- First gear of a planetary gearbox, on the motor's shaft. Datum: the shaft's tip; distances run towards the motor.
- Shaft: 4 mm, with a flat 6.5 long from the tip, 3.5 across. Nothing else holds the gear in place.
- Three acetal planets, 15 teeth, module 0.5, 20 degrees, centres on 8.25 mm radius, from 0.5 ahead of the tip to 5.5 behind it. The ratio needs 18 teeth here. Backlash to be given by this gear: 0.03 mm.
- A carrier turns 0.6 ahead of the tip and can float 0.44 nearer.
- The gear passes through a washer of 11 mm bore; the motor's end starts at 7.3.
- The motor is pushed in blind, so the gear must find its way between the planets.
- Load: 0.053 N m, 4 N per mesh, up to 5,000 rpm, both ways, greased.
- 50,000 a year.

Blind assembly gives this gear its one special feature: a 0.5 mm chamfer round the front of the teeth, which leads them in between the planets.

The mates are acetal and the load is only 4 N a tooth, so the gear needs no hard case. It is cut from 42CrMo4 bar that is already tempered: turned, broached and hobbed, with no heat treatment afterwards to distort the teeth or the bore.

The bore is D-shaped. Its round part is 3.97 mm on the 4 mm shaft, and that press keeps the gear from creeping along. The flat carries the torque. Between bore and tooth roots 1.9 mm of metal remains, enough for the press.

It is 6.5 mm wide, the full length of the shaft's flat. The front ends level with the tip, so it stays 0.16 mm clear of the carrier at its nearest, and behind the chamfer 5 mm of the planets' width meets full teeth. The outside is 10 mm and passes the washer with 0.5 mm all round.

The model, in FreeCAD:

```python
"""Pinion."""

import math
import FreeCAD as App
import Part
from FreeCAD import Vector

MODULE = 0.5
PRESSURE_ANGLE = 20
BACKLASH = 0.06
SUN_TEETH = 18
PINION_D, PINION_W, PINION_LEAD, PINION_BORE, PINION_ACROSS = MODULE * (SUN_TEETH + 2), 6.5, 0.5, 3.97, 3.5
JOURNAL_D = 4


def polar(r, angle):
    return Vector(r * math.cos(math.radians(angle)), r * math.sin(math.radians(angle)), 0)


def half_tooth(teeth, r, thinned):
    """Half the angle that an involute tooth covers at radius r."""
    alpha = math.radians(PRESSURE_ANGLE)
    roll = math.acos(min(1, MODULE * teeth / 2 * math.cos(alpha) / r))
    return math.degrees((math.pi / 2 - thinned / MODULE) / teeth + math.tan(alpha) - alpha - math.tan(roll) + roll)


def gear_outline(teeth, inner, outer, thinned):
    """Teeth between two radii, one of them on +x, with rounded roots."""
    foot = max(inner, MODULE * teeth / 2 * math.cos(math.radians(PRESSURE_ANGLE)))
    flank = [(r, half_tooth(teeth, r, thinned)) for r in (foot, MODULE * teeth / 2, outer)]
    step = 360 / teeth
    edges = []
    for at in (k * step for k in range(teeth)):
        rising, falling = ([polar(r, at + side * half) for r, half in flank] for side in (-1, 1))
        edges += [
            Part.Arc(*rising).toShape(),
            Part.Arc(rising[2], polar(outer, at), falling[2]).toShape(),
            Part.Arc(falling[2], falling[1], falling[0]).toShape(),
            Part.Arc(falling[0], polar(inner, at + step / 2), polar(foot, at + step - flank[0][1])).toShape(),
        ]
    return Part.Face(Part.Wire(edges))


def spur_outline(teeth, backlash=BACKLASH):
    """Its mate gives half the usual backlash, and this gear the rest."""
    return gear_outline(teeth, MODULE * (teeth / 2 - 1.25), MODULE * (teeth / 2 + 1), backlash - BACKLASH / 2)


def d_hole(d, flat):
    half = math.sqrt((d / 2) ** 2 - flat**2)
    start, end = Vector(flat, -half, 0), Vector(flat, half, 0)
    arc = Part.Arc(start, Vector(-d / 2, 0, 0), end)
    return Part.Face(Part.Wire([arc.toShape(), Part.LineSegment(end, start).toShape()]))


def pinion_hole():
    return d_hole(PINION_BORE, PINION_ACROSS - JOURNAL_D / 2)


# leads the teeth into mesh
lead = Part.makeCylinder(PINION_D / 2 + 2 * PINION_LEAD, 2 * PINION_LEAD).cut(
    Part.makeCone(PINION_D / 2 - PINION_LEAD, PINION_D / 2 + PINION_LEAD, 2 * PINION_LEAD)
)
# puts the seam of the cone in a gap between teeth
lead.rotate(Vector(0, 0, 0), Vector(0, 0, 1), 180 / SUN_TEETH)

pinion = (
    spur_outline(SUN_TEETH)
    .extrude(Vector(0, 0, PINION_W))
    .cut(lead)
    .cut(pinion_hole().extrude(Vector(0, 0, PINION_W)))
)

result = pinion
Part.show(result)
```
